- Holds the geared motor that twists a robot's upper arm, and lines it up with the shaft it drives.
- Datum: the top face of the bearing housing below, on the twist axis, z up.
- Housing: 60 x 48 outside, with an open 41.99 mm bore. The driven shaft's head, 34 across, turns in it and ends 3 mm below the datum.
- Motor: 38 mm square, pilot 18 x 2, four M4 threads 9 deep on a 32 circle. Its 30 mm output shaft must enter the driven shaft by at least 15 mm.
- Two side plates stand 60 apart, one on each side. Each has two 4.5 mm holes, 26 apart, at z = 5.
- Torque: 4.4 N m rated, 10 N m peak.
- 20 a year, for indoor use.

Alignment decides this piece: the motor's shaft and the driven shaft sit in each other, so any offset would load the gearhead. A 41.97 mm pilot therefore enters the housing's bore with 0.02 mm of play, and the motor's 18 mm seat is milled from the same side.

The block is 10 mm thick. Of the motor's 30 mm shaft, 30 - 10 - 3 = 17 then enter the driven shaft. The pilot is only 2 mm high, which leaves 1 mm to the turning head. For the same reason the four motor screws are sunk 4.5 mm, below the pilot's face.

M4 threads in both ends, 9.5 deep, take the side plates' screws. At the peak, each plate feels 10 / 0.06 = 167 N, which is little for two M4. The outline repeats the housing's 60 x 48. Milled 6061-T6 holds these fits, and is anodised afterward, with the pilot and the motor's seat masked: a film of 10 µm would add 0.01 mm to the pilot's diameter, and take half of its play.

The part in CadQuery (millimetres):

```python
"""Motor block. Its pilot enters the twist housing's bore, and lines the motor up with the shaft.
Drawn upside down: z = 0 is the face that the motor sits on, 10 mm above the brief's datum, and z points down to the housing."""

import cadquery as cq

BOTH = (1, -1)
PITCH = {2: 0.4, 2.5: 0.45, 3: 0.5, 4: 0.7, 5: 0.8, 6: 1.0, 8: 1.25, 10: 1.5}
CLEAR = {2: 2.4, 3: 3.4, 4: 4.5, 5: 5.5, 6: 6.6, 8: 9, 10: 11}
COUNTERBORE = {3: (6, 3.2), 4: (7.5, 4.5), 5: (9, 5.5)}
LEAD_IN = 0.5
BEARING_FIT = 0.01
PILOT_PLAY = 0.02
THREAD = {"pelvis": 10, "cheek": 13.5, "block": 9.5, "housing": 7.5, "twist shaft": 12, "wrist": 7, "bridge": 9, "carrier": 8}  # depths of the blind threads
BEARINGS = {"6900": (10, 22, 6, 13.8, 14.4), "6804": (20, 32, 7, 23.8, 24.4), "6806": (30, 42, 7, 34.4, 35)}  # bore, outside, width, rings' inner edges
SPAN = 60
GEARMOTOR_PCD = 32
GEARMOTOR_PILOT = 18
BLOCK = 10
BLOCK_SCREWS = 26
BLOCK_PILOT = 2
TWIST_WIDTH = 48


def tapped(body, side, points, z, m, depth):
    """A blind thread; its core hole goes three pitches deeper."""
    for d, deep in ((m, depth), (round(m - PITCH[m], 1), depth + 3 * PITCH[m])):
        body = body.faces(side).workplane(origin=(0, 0, z)).pushPoints(points).hole(d, deep)
    return body


part = (
    cq.Workplane("XY")
    .box(SPAN, TWIST_WIDTH, BLOCK, centered=(True, True, False))
    .edges("|Z")
    .fillet(2)
)
part = (
    part.union(
        cq.Workplane("XY", origin=(0, 0, BLOCK))
        .circle((BEARINGS["6806"][1] - BEARING_FIT - PILOT_PLAY) / 2)
        .extrude(BLOCK_PILOT)
    )
    .faces(">Z")
    .workplane(origin=(0, 0, 0))
    .hole(GEARMOTOR_PILOT)
    .edges(cq.selectors.BoxSelector((-10, -10, -1), (10, 10, 1), boundingbox=True))
    .chamfer(LEAD_IN)
    .faces(">Z")
    .workplane(origin=(0, 0, 0))
    .polarArray(GEARMOTOR_PCD / 2, 45, 360, 4)
    .cboreHole(CLEAR[4], *COUNTERBORE[4])
)

side_screws = [(t * BLOCK_SCREWS / 2, 0) for t in BOTH]
for side in (">X", "<X"):
    part = tapped(part, side, side_screws, BLOCK / 2, 4, THREAD["block"])

result = part
```
